If a welding robot's swivel runs away, this part on the rotating turret must push a sliding dog on the fixed base, which then meets a crash buffer. The push is 45 kN, in either direction of swing.

Measure from the swivel axis and the turret's flat underside. The dog's upper end lies 178 to 198 mm from the axis and 2 to 24 mm below the underside. The turret there is ductile iron, 27 mm thick, solid from 160 to 204 mm out. As the part circles the base it must clear a drum that reaches 174 mm out, a cable tunnel 32 mm below the underside, the dog's guide, which from 201 mm out comes up to 8 mm below it, and the pad behind that guide, 24 mm below it. It is fitted from below. Expect dust and an oil film. 300 a year.

45 kN would shear small screws, so the turret itself has to take the push. The part has a foot of 84 × 26 × 14 mm that is let into a milled pocket in the iron. Its ends bear there, and the two M8 screws take no shear. They only keep the foot from tipping out, with 45 × 18 / 72 = 11 kN in the far one. Their heads are sunk below the foot's face.

The 10 mm corners leave only 6 mm of each end flat, but they lie close in the pocket's 10.12 mm ones: 30 degrees round, the gap is 0.12 × (1 − cos 30°) = 0.016 mm. The flat alone would sink that far at about 220 MPa, where ductile iron yields at about 250 to 400 MPa. So the corners come to bear too, and each end has about 6 + 2 × 10 × sin 30° = 16 mm: 45,000 / (16 × 14) = 201 MPa.

The lug is 24 mm wide, 20 mm deep and hangs 20 mm down, so it overlaps the dog by 18 mm and passes 4 mm over the guide's pad and 12 mm over the tunnel. The push acts 11 mm below the root: 45,000 × 11 / (20 × 24² / 6) = 258 MPa. That calls for heat-treated 42CrMo4, milled from a block and blackened. The foot's 10 mm corners let an ordinary end mill cut the pocket.

The part in CadQuery (millimetres):

```python
"""Stop striker. The ends of its foot bear in the turret's pocket, so that the screws take no shear.

Drawn upside down: z = 0 is the pocket's floor, 14 mm above the turret's underside, and z points down. The swivel axis is at x = y = 0.
"""

import cadquery as cq

CLEAR = {3: 3.4, 4: 4.5, 5: 5.5, 6: 6.6, 8: 9, 10: 11, 12: 13.5, 16: 18}
STOP_FACE = -178
STRIKER_HALF, STRIKER_DEPTH, STRIKER_DROP, STRIKER_SUNK = 12, 20, 20, 14  # its lug: half width, depth, height; how deep its foot is let into the turret
STRIKER_SPOTS, STRIKER_GRIP = [(-30, 185), (30, 185)], 5.5

foot = (
    cq.Workplane("XY", origin=(0, -STOP_FACE - 6, 0))
    .box(2 * 42, STRIKER_DEPTH + 6, STRIKER_SUNK, centered=(True, False, False))
    .edges("|Z")
    .fillet(10)
)

lug = (
    cq.Workplane("XY", origin=(0, -STOP_FACE, 0))
    .box(2 * STRIKER_HALF, STRIKER_DEPTH, STRIKER_SUNK + STRIKER_DROP, centered=(True, False, False))
    .edges("|Z")
    .fillet(2)
)

striker = (
    foot.union(lug)
    .copyWorkplane(cq.Workplane("XY", origin=(0, 0, STRIKER_SUNK)))
    .pushPoints(STRIKER_SPOTS)
    .cboreHole(CLEAR[8], 15, STRIKER_SUNK - STRIKER_GRIP)
)

result = striker
```
